At the mouth of a telescopic leg strut, something has to hold the slider's lower guides and finish the tube's end. Datum: the tube's end on the strut's axis; x sideways, y back.

- Tube: 18 × 22 mm, corners bevelled 3, wall 1.2. On −x a window, 9 wide, runs from 7.6 to 12 mm up.
- Slider: 11 × 15 mm, corners bevelled 2.5.
- Two guide pads, 5 × 17.5 × 2.15 mm, before and behind the slider. Each has a 0.8 mm rib on its back, 3.5 to 5.5 mm from its lower end. One can carry 200 N.
- Felt wiper on +x, 7 × 7.5 × 4 mm.
- A thumb tab passes 1.5 mm off the tube's +x face; its 4.7 mm foot runs inside the tube.
- A rubber buffer stops that foot. Its tail, 5 mm wide and 1.9 mm thick, lies inside the tube's +x wall from 0.5 to 8.5 mm up.
- With the strut shut, a cuff bracket stands 13 mm below and rises behind, at y 15.

Fingers get near it. Outdoors, 4,000 a year.

The pads take the thigh's push, so the collar mainly has to keep them in place and snap on without screws. Acetal suits the spring arm and rubs kindly on the slider.

A 12 mm sleeve goes up into the tube. On −x, slits free a 6.2 mm wide arm whose barb stands 0.7 mm proud and clicks into the window. The pads' pockets are open outward, so the upper 12 mm of their backs lie on the tube's wall and most of the 200 N goes into metal. The tube's end shuts in the ribs and the wiper. Above the wiper, its 7 mm pocket runs on as a slit for the tab's foot and the 5 mm buffer.

Outside, the collar is 9 mm high and 1.3 mm proud, which lets the tab pass with 0.2 mm. That leaves 4 mm above the bracket. The back is ramped at 30° to turn a finger aside as the bracket rises. The thick foot is cored from below.

The model, in CadQuery:

```python
"""Collar. The slider's lower guide. Its slit sleeve snaps into the tube, whose end shuts in the pads' ribs and the wiper.

z runs up from the strut's hinge pin, so the tube's end lies at z = -222."""

import math
import cadquery as cq

TUBE = (18, 22, 3)
TUBE_WALL = 1.2
TUBE_END = -222
CORNER = 1.8
COLLAR_H, COLLAR_PROUD, COLLAR_SLEEVE = 9, 1.3, 12
COLLAR_RAMP_Y, COLLAR_RAMP = 8.9, 30
BARB_Z = -212.2
BARB_W = 5.8
SLIDER = (11, 15, 2.5)
SLIDE_PLAY = 0.1
GUIDE_PAD_W = 5
PAD_PLAY = 0.15
PAD_RIB, PAD_RIB_H = (3.5, 5.5), 0.8  # across the pad's back, from its lower end
WIPER = (7, 7.5, 0.5)


def tan(angle):
    return math.tan(math.radians(angle))


def span(x0, x1, y0, y1):
    return [(x0, y0), (x1, y0), (x1, y1), (x0, y1)]


def oblong(width, height):
    return span(-width / 2, width / 2, -height / 2, height / 2)


def bevelled(width, depth, bevel):
    x, y = width / 2, depth / 2
    return [(x - bevel, -y), (x, bevel - y), (x, y - bevel), (x - bevel, y), (bevel - x, y), (-x, y - bevel), (-x, bevel - y), (bevel - x, -y)]


def grown(corners, by):
    """An anticlockwise outline, moved outward."""
    points = [cq.Vector(*c) for c in corners]
    out = []
    for k, p in enumerate(points):
        back = (points[k - 1] - p).normalized()
        on = (points[(k + 1) % len(points)] - p).normalized()
        a, b = cq.Vector(-back.y, back.x), cq.Vector(on.y, -on.x)
        q = p + (a + b) * (by / (1 + a.dot(b)))
        out.append((q.x, q.y))
    return out


def outline(corners, z, radius=0):
    """The wire of straight edges with rounded corners."""
    wire = cq.Wire.makePolygon([cq.Vector(x, y, z) for x, y in corners], close=True)
    return wire.fillet2D(radius, wire.Vertices()) if radius else wire


def prism(corners, z0, z1, draft, radius=0):
    """An outline at z0, drawn to z1 and narrowing by its draft."""
    start = outline(corners, z0, radius)
    if z1 > z0 and draft > 0:
        return cq.Solid.extrudeLinear(start, [], cq.Vector(0, 0, z1 - z0), draft)
    by = -abs(z1 - z0) * tan(draft)
    return cq.Solid.makeLoft([start, outline(grown(corners, by), z1, radius and radius + by)])


TUBE_BORE = grown(bevelled(*TUBE), -TUBE_WALL)
BORE_CORNER = CORNER - TUBE_WALL
COLLAR_PAD_Z = TUBE_END - PAD_RIB[1]
WIPER_BACK = TUBE[0] / 2 - TUBE_WALL + PAD_RIB_H


def collar_bore():
    """The slider's way, the pads' pockets, the wiper's, which runs on as a slit for the thumb tab, and the room round the barb's arm."""
    top, arm = TUBE_END + COLLAR_SLEEVE, [(-3, 4.2), (-10, 4.2), (-10, BARB_W / 2 + 0.2), (-6.6, BARB_W / 2 + 0.2)]
    depth = TUBE[1] - 2 * TUBE_WALL
    slit = prism(arm + [(x, -y) for x, y in arm[::-1]], top, TUBE_END, 0.6)
    pockets = [
        prism(oblong(GUIDE_PAD_W, depth), COLLAR_PAD_Z, top, -0.5),
        prism(oblong(GUIDE_PAD_W + 0.1, depth + 2 * PAD_RIB_H), COLLAR_PAD_Z + PAD_RIB[0], top, -0.5),
        prism(span(0, WIPER_BACK, -WIPER[0] / 2, WIPER[0] / 2), TUBE_END - WIPER[1], top, -0.5),
    ]
    play = SLIDE_PLAY + 0.18
    way = grown(bevelled(SLIDER[0], SLIDER[1] + 2 * PAD_PLAY + 0.4, SLIDER[2]), play)
    return prism(way, top, TUBE_END - COLLAR_H, 0.5, CORNER + play).fuse(*pockets, slit)


side, foot = TUBE_WALL - TUBE[0] / 2, TUBE_END - COLLAR_H
coring = prism(grown(TUBE_BORE, 0.4), foot, TUBE_END - 3, 0.5, BORE_CORNER + 0.4).cut(
    prism(grown(TUBE_BORE, -0.75), TUBE_END - 3, foot, 0.5, 0.3)
)
solid = [
    prism(corners, foot, TUBE_END, -0.5)
    for corners in (
        oblong(GUIDE_PAD_W + 3, 40),
        span(0, 20, -WIPER[0] / 2 - 1.2, WIPER[0] / 2 + 1.2),
        span(-20, 20, COLLAR_RAMP_Y - 1, 20),
    )
]
notch = prism(span(4.2, 5.4, COLLAR_RAMP_Y + 0.4, 20), foot, TUBE_END - 3, 0.5)

# turns a finger aside from the rising cuff mount
ramp_end = COLLAR_RAMP_Y + COLLAR_H * tan(COLLAR_RAMP)
ramp = (
    cq.Workplane("YZ")
    .polyline([(COLLAR_RAMP_Y, foot), (ramp_end, foot), (ramp_end, TUBE_END)])
    .close()
    .extrude(20, both=True)
)
barb = (
    cq.Workplane("XZ")
    .polyline([(side + 0.5, BARB_Z - 2), (side + 0.5, BARB_Z + 2), (side - 0.7, BARB_Z - 1.2), (side - 0.7, BARB_Z - 2)])
    .close()
    .extrude(BARB_W / 2, both=True)
)

collar = (
    cq.Workplane(obj=prism(grown(bevelled(*TUBE), COLLAR_PROUD), TUBE_END, foot, 2, CORNER + COLLAR_PROUD))
    .edges("<Z")
    .fillet(1.2)
    .cut(ramp)
    .union(prism(grown(TUBE_BORE, -0.03), TUBE_END, TUBE_END + COLLAR_SLEEVE, 0.5, BORE_CORNER - 0.03))
    .union(barb)
    .cut(collar_bore())
    # cored from below
    .cut(coring.cut(*solid))
    .cut(notch)
    .cut(notch.mirror("YZ"))
)

result = collar
```
